Under a pool cleaner's body, suction must reach the floor instead of leaking in from the sides. This piece is the flexible curtain round the body. The floor is z = 0, the rear is +y, in mm.

- The body is 347 wide (x) and 111 deep, centred on the origin. Corner radii are 56 at the front and 18 at the rear.
- Thirteen pins of 4 diameter stand out 2.2 from it at z = 28: in front at x = 0 and ±80, one at 45 degrees on each front corner, one on each side at y = 15, and behind at x = ±8, ±80 and ±142.
- Stops on the body begin at z = 36.
- Above z = 26 there is 2.5 of room outside the body. Below that there is 2.5 in front and 6 behind.
- Let 75 to 115 l/min in along the floor at 0.5 m/s or more.
- It must give way to leaves and steps, and go on by hand. Chlorinated water.

Rubber is the plain choice for a curtain that folds over a step and recovers. EPDM stands chlorinated water. It is pressed in a mould round a core and stripped off the pins that form its holes.

The band is 2 mm thick, inside the 2.5 mm available, and reaches from z = 36, under the stops, down to 2.5 mm above the floor. The body's outline is about 850 mm long, so the gap is some 2,100 mm². That gives 0.6 m/s at 75 l/min and 0.9 m/s at 115.

The holes are 3.6 mm for 4 mm pins, so the rubber grips when stretched over them. The band is open at the rear, with a slit of 1.6 mm, so it can be laid round the body from pin to pin. A free rubber end would flap, so both ends are doubled to 4 mm below z = 20, where the room behind allows it.

CAD program (OpenSCAD, mm):

```openscad
// Skirt.

$fn = 192;

BODY_HALF = [[173.5, -55.5, 56], [173.5, 55.5, 18]];  // corner x, y, radius
BODY_Z = 20;
PIN_Z = 28;
SKIRT_Z = [2.5, 36];
SKIRT_THICK = 2;
PIN_LENGTH = 2.2;
PIN_HOLE_D = 3.6;

SLIT = 1.6;
eps = 0.1;

front_y = BODY_HALF[0].y;
rear_y = BODY_HALF[1].y;
front_r = BODY_HALF[0][2];
rear_r = BODY_HALF[1][2];
CORNER_CENTRE = [BODY_HALF[0].x - front_r, front_y + front_r];
REAR_CENTRE = [BODY_HALF[1].x - rear_r, rear_y - rear_r];

function polar(radius, degrees) = radius * [cos(degrees), sin(degrees)];

// A quarter circle, anticlockwise from the direction given.
function quarter(centre, radius, start) =
    let (steps = $fn / 4)
    [for (i = [0 : steps]) centre + polar(radius, start + 90 * i / steps)];

// A point on the lower body's front corner.
function on_corner(degrees) = CORNER_CENTRE + polar(front_r, degrees);

// Right-hand and central pins: position, direction.
SKIRT_PINS = [
    [[0, front_y], -90],
    [[80, front_y], -90],
    [on_corner(-45), -45],
    [[BODY_HALF[0].x, 15], 0],
    for (x = [8, 80, 142]) [[x, rear_y], 90]
];

// Each shape and its mirror image on the other side.
module pair() {
    children();
    mirror([1, 0, 0]) children();
}

// The whole outline from its right half, moved outward by out.
module outline(out = 0) {
    hull()
        pair()
            polygon(concat(
                quarter(CORNER_CENTRE, front_r + out, -90),
                quarter(REAR_CENTRE, rear_r + out, 0)
            ));
}

module rounded_rectangle(x0, x1, y0, y1, radius) {
    hull()
        for (x = [x0 + radius, x1 - radius], y = [y0 + radius, y1 - radius])
            translate([x, y])
                circle(radius, $fn = 48);
}

module skirt_pin(diameter, length) {
    rotate([-90, 0, 0])
        translate([0, 0, -1])
            cylinder(d = diameter, h = length + 1, $fn = 96);
}

module skirt() {
    height = SKIRT_Z[1] - SKIRT_Z[0];

    difference() {
        translate([0, 0, SKIRT_Z[0]]) {
            linear_extrude(height)
                outline(SKIRT_THICK);
            // its two ends are doubled at the slit
            pair()
                linear_extrude(BODY_Z - SKIRT_Z[0])
                    rounded_rectangle(SLIT / 2, 13, rear_y + 1, rear_y + 2 * SKIRT_THICK, 0.8);
        }

        translate([0, 0, SKIRT_Z[0] - eps])
            linear_extrude(height + 2 * eps) {
                outline();
                translate([-SLIT / 2, 0])
                    square([SLIT, 70]);
            }

        for (pin = SKIRT_PINS, side = pin[0].x > 0 ? [0, 1] : [0])
            mirror([side, 0, 0])
                translate([pin[0].x, pin[0].y, PIN_Z])
                    rotate(pin[1] - 90)
                        skirt_pin(PIN_HOLE_D, PIN_LENGTH);
    }
}

skirt();
```
